Body of a toy quadcopter styled as a jet with wingtip missiles: it surrounds the rotors and takes the crashes. Datum: middle of the rotors, y aft, z from the floor.

- Propellers: 55 mm, at (0, ±59) and (±52, 0), sweeping z 34 to 40.
- Chassis, from below: deck 44 × 58 with its top at z 30.5; housing 34 × 47 up to z 40.5, its ribs to z 42.5; a ring of 63.6 mm outside diameter under each rotor.
- Chassis posts, 3.3 mm, on 4 mm wide lugs from the rings: (±90, 0), (±52, ±35), (±32, −41.5). Their 6 mm caps sit at z 38.4, the last pair at 40.4.
- Light strips: 5 mm wide, around each rotor, from z 30.8.
- Sensor neck: 17 mm square at y −2.
- Fin tabs: 3.6 × 24, 8 deep, at (±37, 54) under z 43.
- Leg pegs: 6.6 × 8.6, 6 high from z 21, at (0, −125) and (±41.5, 49).
- Room: 350 × 290 mm.
- Falls from 1 m; every gram shortens the flight.
- 100,000 a year.

Repeated falls and a tight weight call for a soft, light body, so this is EVA foam at 0.15 g/cm³, compression moulded in a heated two-part tool. The tool opens vertically. The chine carries an upright land 3 mm high, where the halves can meet without a feather edge.

The wing is up to 9.9 mm thick. Left solid it would be needlessly heavy, so pockets from below follow the upper skin and leave a roof of about 3.6 mm. The missiles, nose and webs between the ducts are cored as well.

The ducts are 59 mm across, which leaves 2 mm round the blades. Below the bore, a wider step seats the light strip, and a wider one again takes the chassis ring. Notches let the strip's leads out to the centre bay.

The cap recesses end 0.5 mm above the caps' seats, so the caps squeeze the foam. Panel lines 1 mm wide and 0.5 mm deep come straight from the tool. Most bores and pockets have about 1.5 to 2° of draft.

The model, in build123d:

```python
"""Airframe."""

import functools
import math
from build123d import *

ROTOR_X, ROTOR_Y = 52, 59
ROTORS = {"nose": (0, -ROTOR_Y, 90), "left": (ROTOR_X, 0, 180), "tail": (0, ROTOR_Y, 270), "right": (-ROTOR_X, 0, 0)}  # x, y, heading of u, which runs from the rotor's axis toward the middle of the craft
DUCTS = [Location((x, y, 0), (0, 0, turn)) for x, y, turn in ROTORS.values()]
DUCT_R = 29.5
DRAFT = 1
FOAM_DRAFT = 2
BOSS_D = 3.1
PARTING_Z, TAIL_Z, LAND = 32, 40, 1.5  # the chine is a land of twice LAND round the tool's parting
NOSE_CROWN = [(1, 0), (0.8, 0.45), (0.47, 0.84)]  # shares of the half width and of the rise
BODY_CROWN = [(1, 0), (0.68, 0.55), (0.35, 0.88)]
BODY_KEEL = [(1, 0), (0.72, 0.6), (0.37, 0.93)]
NOSE_ROWS = [  # y, half width, chine, top, bottom
    (-193, 1.5, 31.4, 33, 29.6), (-189, 3.4, 31.4, 34.2, 28.8), (-183, 5.6, 31.4, 36, 28), (-176, 7.5, 31.4, 38, 27.4),
    (-167, 9.4, 31.4, 40.2, 27), (-157, 11.2, 31.4, 42.2, 26.4), (-147, 13, 31.4, 44.4, 26), (-137, 15, 31.4, 48.2, 25.6),
    (-127, 16.8, 31.4, 51.6, 25.2), (-117, 18, 31.4, 53.6, 25.2), (-107, 19, 31.4, 54, 25.2), (-97, 19.8, 31.4, 52.6, 25.2),
    (-87, 20.4, 31.4, 50, 25.2), (-77, 21, 31.4, 47.4, 25.2)]
BODY_ROWS = [
    (-138, 13, 31.8, 34.6, 29), (-128, 20.5, 31.8, 36.6, 28), (-118, 28.3, 31.8, 38.6, 27.2), (-108, 35.2, 31.8, 40.6, 26.6),
    (-98, 37.8, 31.8, 42.4, 26.2), (-87, 39, 31.8, 44, 26), (-75, 40.2, 31.8, 45.2, 26), (-63, 41.5, 32, 46, 26),
    (-51, 44, 32.2, 46.8, 26.6), (-39, 50, 32.4, 47.4, 27.6), (-25, 53, 32.6, 47.8, 28.4), (-10, 53, 32.6, 48, 28.6),
    (5, 53, 32.6, 48, 28.6), (20, 53, 32.6, 48, 28.6), (35, 52, 32.8, 47.8, 28.6), (48, 49, 33.8, 47.4, 28.4),
    (60, 44, 36.4, 46.6, 28), (71, 39.5, 39.2, 45.6, 27.8), (81, 34, 40, 44.8, 28), (89, 24, 40, 44, 29.6), (94, 14, 40, 42.4, 35.4)]
WING_Z, WING_NOSE, WING_TAIL = 33, 11, 14  # height of the edge; lengths of the rounding at the leading and trailing edge
WING_ROWS = [(34, -62, 73, 39.5, 29.6), (86, -20, 56, 39.4, 29.8), (118, 5.5, 45.5, 36.8, 30.4)]  # x, leading and trailing edge, top, bottom
TAILPLANE = [(12, 72), (40, 58.5), (77, 91), (75, 111), (48, 118), (12, 91)]
TAIL_TOP, TAIL_BOTTOM = 42.6, 38.8
TAIL_ROOT = [(36, 56), (40.4, 58.4), (50.6, 67.6), (50.4, 68.6), (36, 73.2)]  # fills the step from wing to tailplane
MISSILE_X = 119.5
MISSILE_NOSE = [(0, -16), (2.4, -14.4), (4.8, -7), (5.8, 4)]  # radius, y
MISSILE_TAIL = [(5.8, 42), (4.8, 56), (0, 57)]
MISSILE_BANDS = (15, 29)
MISSILE_FIN = [(38, 4), (45, 10), (55, 11), (55.5, 4)]  # y, height over the axis
MISSILE_WINGLET = [(4, 39), (8, 44), (8.4, 54.5), (4, 54)]  # x from the axis, y
MISSILE_FIN_T = 3
NOZZLE_X, NOZZLE_R, NOZZLE_FROM, NOZZLE_TO = 7, 7.2, 80, 94
NOZZLE_PETALS, PETAL_ROWS = 12, [(93, 6.6), (100, 5), (101, 2)]  # y, radius
FAIRING_AT, FAIRING_D, FAIRING_Z = (42, -39.5), 13, 23.2
LINE_W, LINE_DEEP = 1, 0.5
PANEL_LINES = [  # on the left half
    [(0, -152), (10, -152)], [(0, -159), (3, -163), (0, -167)], [(0, -171), (3.5, -174), (6, -171), (9.5, -173)],  # nose
    [(16.6, -82), (18, -104), (18, -122), (17.2, -131)],  # foot of the cockpit
    [(20, -122), (27, -112), (26, -101)], [(20, -104.5), (33, -96), (33, -83)], [(27, -103), (29, -107), (37, -107)],  # strake
    [(20, -96), (23, -94), (22, -90), (28, -83), (41, -83)], [(28, -83), (25, -73)], [(32, -47), (32, -57)],
    [(7, -28), (7, -17), (24, -17), (24, -34), (15, -34)], [(10.5, -28), (10.5, -20), (21, -20), (21, -30), (14, -30)],  # spine
    [(14, -23), (16, -26), (18, -23)], [(0, -20), (4, -20)], [(0, -25), (4, -25)], [(24, -17), (25, -8)], [(24, -34), (25, -45)],
    [(24, 8), (11, 8), (11, 33)], [(23, 14), (23, 42)], [(35, -23), (35, -36)],
    [(46, -34), (46, -47)], [(54, -41), (66, -29)], [(78, -18), (111, 9)],  # wing
    [(44, 59.5), (101, 42), (111, 33)], [(64, 53.4), (64, 41), (99, 29), (99, 42.6)],
    [(44, 69), (71, 93), (69.6, 107.4), (49, 113), (34, 101.6)]]  # tailplane
FOAM_PLAY = 0.25  # half the gap round the frame's rings
BAY_W, BAY_L = 45, 59  # the shallow pocket for the deck
BAY_TOP = 43
FOAM_WALL = 3.6
WING_HOLLOW = [(74, 28), (84, 15), (87, 6.5), (96, 6.5), (96, -2.5), (110.5, 9), (110.5, 40), (49.5, 61), (49.5, 42.5), (58, 41), (59.5, 35)]
NOSE_HOLLOWS = [[(3, -178), (9.5, -141), (11, -133.6)], [(7.4, -116.4), (7.4, -130), (14, -130), (18, -123), (25.5, -116.4), (33, -104), (35.5, -78), (30.5, -78), (21, -88), (10, -93.5)]]
MISSILE_HOLLOW_W, MISSILE_HOLLOW_L, MISSILE_HOLLOW_Y = 5, 35, 18.5
WEB_HOLLOWS, WEB_HOLLOW_W = [[(16, -20.7), (27.6, -30.9)], [(16, 20.7), (32, 34.8)]], 9.8  # between the ducts
FIN_X, FIN_Z, FIN_CANT = 37, 43, 28.5
FIN_ROWS = [(0, 29.5, 90, 4.8), (45.5, 47, 69.5, 4), (48.5, 49.5, 67.5, 3.8), (49.5, 52, 65, 2.6)]  # height, leading and trailing edge, thickness
FIN_EDGE, FIN_BEVEL = 2, 3
TAB_Y, TAB_L, TAB_T, TAB_DEEP = 54, 24, 3.6, 8
DECK_Z, DECK_TOP = 29.6, 30.5
DECK_R = 4
RING_IN, RING_OUT = 30.3, 31.8
TRAY_W = 34
TRAY_L = 47
TRAY_R = 5
STUDS = [(s * x, y, lift) for s in (1, -1) for x, y, lift in ((90, 0, 0), (52, -35, 0), (52, 35, 0), (32, -41.5, 2))]  # x, y, lift above STUD_Z
STUD_Z = 38.4
STUD_RECESS_D = 6.6
STUD_SQUEEZE = 0.5
LUG_D = 4
LIGHT_HOLE_AT = (33, 5.5)
STRIP_R = 30.7
STRIP_SEAT_TOP = 36
LEGS = [(0, -125), (41.5, 49), (-41.5, 49)]
LEG_W = 6.6
LEG_L = 8.6
LEG_Z = 21
LEG_PEG = 6
LEG_BOSS_W = 14.4
LEG_BOSS_L = 16.4
NOSE_SOCKET_TOP = 47
HEAD_Y = -2
HEAD_Z = 63
NECK_W, NECK_R = 17, 2


def lean(height, draft=DRAFT):
    return abs(height) * math.tan(math.radians(draft))


def slab(w, l, r, z0, z1, at=(0, 0), draft=DRAFT):
    """A rounded block, w x l at z0, that narrows by its draft toward z1."""
    with BuildPart() as block:
        for z, inset in ((z0, 0), (z1, lean(z1 - z0, draft))):
            with BuildSketch(Plane((*at, z))):
                RectangleRounded(w - 2 * inset, l - 2 * inset, max(r - inset, 0.1))
        loft(ruled=True)
    return block.part


def peg(d, z0, z1, at=(0, 0), draft=DRAFT):
    """A round post, d across at z0, that narrows by its draft toward z1."""
    base = Plane((*at, z0), (1, 0, 0), (0, 0, 1 if z1 > z0 else -1))
    if not draft:
        return Solid.make_cylinder(d / 2, abs(z1 - z0), base)
    return Solid.make_cone(d / 2, d / 2 - lean(z1 - z0, draft), abs(z1 - z0), base)


def strokes(lines, width):
    """Round-ended strokes along the lines, as one sketch."""
    with BuildSketch() as drawn:
        for line in lines:
            for a, b in zip(line, line[1:]):
                with Locations(((a[0] + b[0]) / 2, (a[1] + b[1]) / 2)):
                    SlotCenterToCenter(math.dist(a, b), width, rotation=math.degrees(math.atan2(b[1] - a[1], b[0] - a[0])))
    return drawn.sketch


def both_sides(lines):
    return lines + [[(-x, y) for x, y in line] for line in lines]


def hull_section(y, half, chine, top, bottom, crown, keel, skin=0):
    land = min(LAND, (top - chine) / 2)

    def arch(z0, z1, shape):
        side = [((half + skin) * u, z0 + (z1 - z0) * v) for u, v in shape]
        points = side + [(0, z1)] + [(-x, z) for x, z in reversed(side)]
        return Edge.make_spline([Vector(x, y, z) for x, z in points], parameters=list(range(len(points))))

    sides = [Edge.make_line((x, y, chine - land), (x, y, chine + land)) for x in (half + skin, -half - skin)]
    return Wire([arch(chine + land, top + skin, crown), sides[1], arch(chine - land, bottom, keel), sides[0]])


def nose(skin=0):
    """Radome and cockpit, grown by skin."""
    return Solid.make_loft([hull_section(*row, NOSE_CROWN, NOSE_CROWN, skin) for row in NOSE_ROWS])


def wing():
    with BuildPart() as panel:
        for x, lead, trail, top, bottom in WING_ROWS:
            with BuildSketch(Plane.YZ.offset(x)):
                with BuildLine():
                    Polyline((lead, WING_Z + LAND), (lead, WING_Z - LAND), (lead + 4, bottom), (trail - 6, bottom), (trail, WING_Z - LAND), (trail, WING_Z + LAND))
                    TangentArc((trail - WING_TAIL, top), (trail, WING_Z + LAND), tangent=(1, 0))
                    Line((trail - WING_TAIL, top), (lead + WING_NOSE, top))
                    TangentArc((lead + WING_NOSE, top), (lead, WING_Z + LAND), tangent=(-1, 0))
                make_face()
        loft(ruled=True)
    return panel.part


def tailplane():
    with BuildPart() as panel:
        with BuildSketch(Plane.XY.offset(TAIL_BOTTOM)) as plan:
            Polygon(*TAILPLANE, align=None)
            fillet(plan.vertices().filter_by(lambda corner: corner.Y > 85 and corner.X > 40), 4)
        extrude(amount=TAIL_TOP - TAIL_BOTTOM)
        chamfer(panel.edges().group_by(Axis.Z)[-1], 1.5)
        chamfer(panel.edges().group_by(Axis.Z)[0], 0.5)
        with BuildSketch(Plane.XY.offset(WING_Z + 0.5)):
            Polygon(*TAIL_ROOT, align=None)
        extrude(amount=TAIL_BOTTOM - WING_Z + 0.3)
    return panel.part


def missile():
    radius = MISSILE_NOSE[-1][0]
    bands = [(radius - deep, y + side * LINE_W / (2 + 2 * bool(deep))) for y in MISSILE_BANDS for side, deep in ((-1, 0), (-1, LINE_DEEP), (1, LINE_DEEP), (1, 0))]
    with BuildPart() as store:
        with BuildSketch(Plane.XZ.rotated((-90, 0, 0))):
            with BuildLine():
                Spline(*MISSILE_NOSE, tangents=((1, 0), (0, 1)))
                Polyline(MISSILE_NOSE[-1], *bands, *MISSILE_TAIL, MISSILE_NOSE[0])
            make_face()
        revolve(axis=Axis.Y)
        with BuildSketch(Plane.YZ):
            Polygon(*MISSILE_FIN, *[(y, -z) for y, z in reversed(MISSILE_FIN)], align=None)
        upright = extrude(amount=MISSILE_FIN_T, both=True, mode=Mode.PRIVATE)
        with BuildSketch(Plane.XZ):
            reach = MISSILE_FIN[2][1] + 1
            edge, root = MISSILE_FIN_T / 2, MISSILE_FIN_T / 2 + lean(reach, FOAM_DRAFT)
            Polygon((edge, reach), (-edge, reach), (-root, 0), (-edge, -reach), (edge, -reach), (root, 0), align=None)
        add(upright & extrude(amount=60, both=True, mode=Mode.PRIVATE))
        with BuildSketch():
            Polygon(*MISSILE_WINGLET, align=None)
        extrude(amount=MISSILE_FIN_T / 2, both=True)
    return store.part.moved(Location((MISSILE_X, 0, PARTING_Z)))


def nozzle():
    with BuildPart() as pipe:
        with BuildSketch():
            Polygon((0, NOZZLE_FROM), (NOZZLE_R, NOZZLE_FROM), (NOZZLE_R, NOZZLE_TO), (0, NOZZLE_TO + 2), align=None)
        revolve(axis=Axis.Y)
        for y, radius in PETAL_ROWS:
            with BuildSketch(Plane.XZ.offset(-y)):
                RegularPolygon(radius, NOZZLE_PETALS)
        loft(ruled=True)
    return pipe.part.moved(Location((NOZZLE_X, 0, TAIL_Z)))


def fin_section(height, lead, trail, thick):
    """A level cut through the left fin."""
    x, edge = height * math.tan(math.radians(FIN_CANT)), FIN_EDGE / 2
    side = [(edge, lead), (thick / 2, lead + FIN_BEVEL), (thick / 2, trail - FIN_BEVEL), (edge, trail)]
    return Wire.make_polygon([(x + dx, y, height) for dx, y in side] + [(x - dx, y, height) for dx, y in reversed(side)])


def plinth():
    """The seat of the left fin."""
    _, lead, trail, thick = FIN_ROWS[0]
    top, foot = fin_section(0, lead - 0.3, trail + 4, thick + 1.2), fin_section(0, lead - 1.3, trail + 5, thick + 5)
    return Solid.make_loft([foot.moved(Location((FIN_X, 0, TAIL_Z - 1.4))), top.moved(Location((FIN_X, 0, FIN_Z)))], ruled=True)


@functools.cache
def fuselage():
    with BuildPart() as hull:
        add(Solid.make_loft([hull_section(*row, BODY_CROWN, BODY_KEEL) for row in BODY_ROWS]))
        add(nose())
    return hull.part


@functools.cache
def skin():
    """The outer shape of the airframe, before ducts and pockets."""
    with BuildPart() as foam:
        add(fuselage())
        for part in (wing(), tailplane(), missile(), nozzle(), plinth(), peg(FAIRING_D + 1, PARTING_Z - 1, FAIRING_Z, FAIRING_AT, 8)):
            add(part)
            add(part.mirror(Plane.YZ))
        for at in LEGS:
            add(slab(LEG_BOSS_W, LEG_BOSS_L, 4, PARTING_Z - 1.5, LEG_Z, at, 4))
    return foam.part


def hollow(outline, under, ceilings):
    """A lightening pocket, as high as the lowest of its ceilings."""
    with BuildPart() as void:
        with BuildSketch(Plane.XY.offset(under)) as plan:
            Polygon(*outline, align=None)
            fillet(plan.vertices(), 1.5)
        extrude(amount=31, taper=1.5)
        for ceiling in ceilings:
            add(ceiling, mode=Mode.INTERSECT)
    return void.part


def missile_hollow(x, under):
    """A slot with a rounded roof."""
    with BuildPart() as void:
        add(slab(MISSILE_HOLLOW_W, MISSILE_HOLLOW_L, 2.2, under, PARTING_Z + 2, (x, MISSILE_HOLLOW_Y), 1.5))
        fillet(void.edges().group_by(Axis.Z)[-1], 1.8)
    return void.part


def stud_lugs(width):
    """The lugs that reach from the duct rings to the retainers."""
    lines = []
    for x, y, _ in STUDS:
        cx, cy, _ = min(ROTORS.values(), key=lambda rotor: math.dist(rotor[:2], (x, y)))
        share = (RING_IN + LUG_D / 2 + 0.5) / math.dist((cx, cy), (x, y))
        lines.append([(cx + (x - cx) * share, cy + (y - cy) * share), (x, y)])
    return strokes(lines, width)


def light_notch():
    """Lets a strip's leads out of its duct."""
    u, v = LIGHT_HOLE_AT
    return slab(8, 5, 1, DECK_TOP - 0.5, STRIP_SEAT_TOP - 0.4, (u, v), FOAM_DRAFT)


@functools.cache
def make_airframe():
    under = LEG_Z - 1
    with BuildPart() as airframe:
        add(skin())
        # Panel lines, which follow the upper surface at an even depth
        lines = extrude(strokes(both_sides(PANEL_LINES), LINE_W).moved(Location((0, 0, PARTING_Z))), amount=25, dir=(0, 0, 1), mode=Mode.PRIVATE)
        add(lines - skin().moved(Location((0, 0, -LINE_DEEP))), mode=Mode.SUBTRACT)
        # Ducts: the bore from above; the seats of light strip and frame ring from below
        ring_seat = RING_OUT + 2 * FOAM_PLAY
        with BuildSketch(Plane.XZ) as bore:
            Polygon((0, under), (ring_seat + lean(DECK_TOP - under, FOAM_DRAFT), under), (ring_seat, DECK_TOP), (STRIP_R + 0.1, DECK_TOP), (STRIP_R, STRIP_SEAT_TOP),
                    (DUCT_R, STRIP_SEAT_TOP), (DUCT_R + lean(25, 1.5), STRIP_SEAT_TOP + 25), (0, STRIP_SEAT_TOP + 25), align=None)
        duct = revolve(axis=Axis.Z, mode=Mode.PRIVATE)
        with Locations(*DUCTS):
            add(duct, mode=Mode.SUBTRACT)
            add(light_notch(), mode=Mode.SUBTRACT)
        # Room for the frame
        add(slab(BAY_W + 0.8, BAY_L + 0.8, DECK_R + 1, under, DECK_TOP, draft=FOAM_DRAFT), mode=Mode.SUBTRACT)
        add(slab(TRAY_W + 1, TRAY_L + 1, TRAY_R + 0.5, DECK_TOP - 1, BAY_TOP, draft=1.5), mode=Mode.SUBTRACT)
        add(slab(NECK_W + 0.4, NECK_W + 0.4, NECK_R + 0.2, HEAD_Z - 8, BAY_TOP - 0.5, (0, HEAD_Y), 1.5), mode=Mode.SUBTRACT)
        extrude(stud_lugs(LUG_D + 1.6).moved(Location((0, 0, DECK_TOP))), amount=DECK_TOP - FAIRING_Z + 1, dir=(0, 0, -1), mode=Mode.SUBTRACT)
        # Holes and recesses of the retainers
        seats = [((x, y), STUD_Z + lift + STUD_SQUEEZE) for x, y, lift in STUDS]
        add([peg(BOSS_D + 0.6, DECK_TOP - 0.5, seat + 0.5, at, 1.5) for at, seat in seats], mode=Mode.SUBTRACT)
        add([peg(STUD_RECESS_D + lean(12, 10), seat + 6, seat, at, 10) for at, seat in seats], mode=Mode.SUBTRACT)
        # Sockets of fins and legs
        add([slab(TAB_T + 0.15, TAB_L + 0.15, 0.5, FIN_Z + 0.5, FIN_Z - TAB_DEEP - 0.3, (side * FIN_X, TAB_Y), 1.5) for side in (1, -1)], mode=Mode.SUBTRACT)
        tops = [NOSE_SOCKET_TOP] + 2 * [LEG_Z + LEG_PEG + 0.3]
        add([slab(LEG_W + 0.15, LEG_L + 0.15, 1.6, LEG_Z - 0.5, top, at, 1.5) for at, top in zip(LEGS, tops)], mode=Mode.SUBTRACT)
        # Pockets whose ceilings follow the upper surface
        in_wing = hollow(WING_HOLLOW, under, [wing().moved(Location((0, 0, -FOAM_WALL)))])
        add([in_wing, in_wing.mirror(Plane.YZ)], mode=Mode.SUBTRACT)
        add([missile_hollow(side * MISSILE_X, under) for side in (1, -1)], mode=Mode.SUBTRACT)
        add([peg(FAIRING_D - 2 * FOAM_WALL, under, WING_Z + 2.5, (side * FAIRING_AT[0], FAIRING_AT[1]), 1.5) for side in (1, -1)], mode=Mode.SUBTRACT)
        ceilings = [fuselage().moved(Location((side * FOAM_WALL / 2, 0, -FOAM_WALL))) for side in (1, -1)]
        for half in NOSE_HOLLOWS:
            add(hollow(half + [(-x, y) for x, y in reversed(half)], under, ceilings), mode=Mode.SUBTRACT)
        for line in both_sides(WEB_HOLLOWS):
            extrude(strokes([line], WEB_HOLLOW_W + 6).moved(Location((0, 0, DECK_TOP))), amount=3, dir=(0, 0, -1), mode=Mode.SUBTRACT)
            web = extrude(strokes([line], WEB_HOLLOW_W).moved(Location((0, 0, DECK_Z))), amount=20, dir=(0, 0, 1), taper=1.5, mode=Mode.PRIVATE)
            add(web & ceilings[0] & ceilings[1], mode=Mode.SUBTRACT)
    return airframe.part


result = make_airframe()
```
